- Seals a cover onto the cast head of a robot arm. The motor room behind it is held about 10 kPa above the air outside, 20 kPa at most.
- Both faces are flat and milled. Their shared outline is a belt round three circles: R146 at (0, 0) and R46 at (±52, −146).
- The casting's opening follows that outline, 16 further in.
- Nine M6 screws pass through: five at radius 137, at −10°, 40°, 90°, 140° and 190°; two at (±110, −96); two at (±55, −182).
- The joint may stand open by up to 1 mm when tight.
- Weld dust outside, traces of gear grease inside, 5 to 40 °C. The cover comes off for service.
- 300 a year.

The pressure is tiny, so what matters is that the gasket fills the small errors of two milled faces and survives grease. NBR does both. A 1 mm sheet squeezed to about 0.8 stays within the allowed gap.

The outer edge lies 0.5 inside the castings' outline, so no rubber hangs out as the cover goes on. Once the joint is tight, some does show: rubber keeps its volume, so at 0.8 thick the band spreads from 15.5 to 15.5 / 0.8 = 19.4. That is about 1.9 on each side, so the edge stands about 1.4 proud of the castings. The seal doesn't suffer from it. The window follows the casting's opening, which leaves a band 15.5 wide.

The screw holes are 6.6, the normal clearance for M6. The narrowest web is at the two lowest screws: they sit 36.1 from the corner's centre and the window's corner is R30, so 36.1 − 30 − 3.3 = 2.8 of rubber remains. That is enough to hold together in handling.

It is cut flat by laser. 300 pieces don't justify a die.

The model, in FreeCAD:

```python
"""Elbow gasket."""

import FreeCAD as App
import Part
from FreeCAD import Vector
from math import acos, atan2, cos, hypot, pi, radians, sin

CLEARANCES = {3: 3.4, 4: 4.5, 5: 5.5, 6: 6.6, 8: 9, 10: 11, 12: 13.5, 16: 17.5, 20: 22}  # ISO 273, medium


def polar(r, angle):
    return (r * cos(radians(angle)), r * sin(radians(angle)))


def grown(circles, by):
    return [(u, v, r + by) for u, v, r in circles]


def runs(circles):
    """The straight runs of a belt: start, end, and the direction of the outward normal."""
    lines = []
    for (u, v, r), (s, t, q) in zip(circles, circles[1:] + circles[:1]):
        normal = atan2(t - v, s - u) - acos((r - q) / hypot(s - u, t - v))
        lines.append(((u + r * cos(normal), v + r * sin(normal)), (s + q * cos(normal), t + q * sin(normal)), normal))
    return lines


GASKET = 1.0
DROP = [(52, -146, 46), (0, 0, 146), (-52, -146, 46)]  # outline of the arm's head about the elbow axis
HEAD_LIP = 16
DROP_SPOTS = [polar(137, a) for a in (-10, 40, 90, 140, 190)] + [(-110, -96), (110, -96), (-55, -182), (55, -182)]


def loop(circles):
    edges, lines = [], runs(circles)
    for (u, v, r), (_, start, before), (end, onward, after) in zip(circles, lines[-1:] + lines, lines):
        middle = before + (after - before) % (2 * pi) / 2
        edges.append(Part.Arc(Vector(*start, 0), Vector(u + r * cos(middle), v + r * sin(middle), 0), Vector(*end, 0)).toShape())
        edges.append(Part.LineSegment(Vector(*end, 0), Vector(*onward, 0)).toShape())
    return Part.Wire(edges)


def outline(circles):
    return Part.Face(loop(circles))


def flat(thickness, outer, windows, spots, d):
    """A piece cut from sheet: an outline, its windows and its holes."""
    piece = outline(outer).extrude(Vector(0, 0, thickness))
    cutters = [outline(window).extrude(Vector(0, 0, thickness)) for window in windows]
    cutters += [Part.makeCylinder(d / 2, thickness, Vector(u, v, 0)) for u, v in spots]
    return piece.cut(cutters)


size = 6

result = flat(GASKET, grown(DROP, -0.5), [grown(DROP, -HEAD_LIP)], DROP_SPOTS, CLEARANCES[size])
Part.show(result)
```
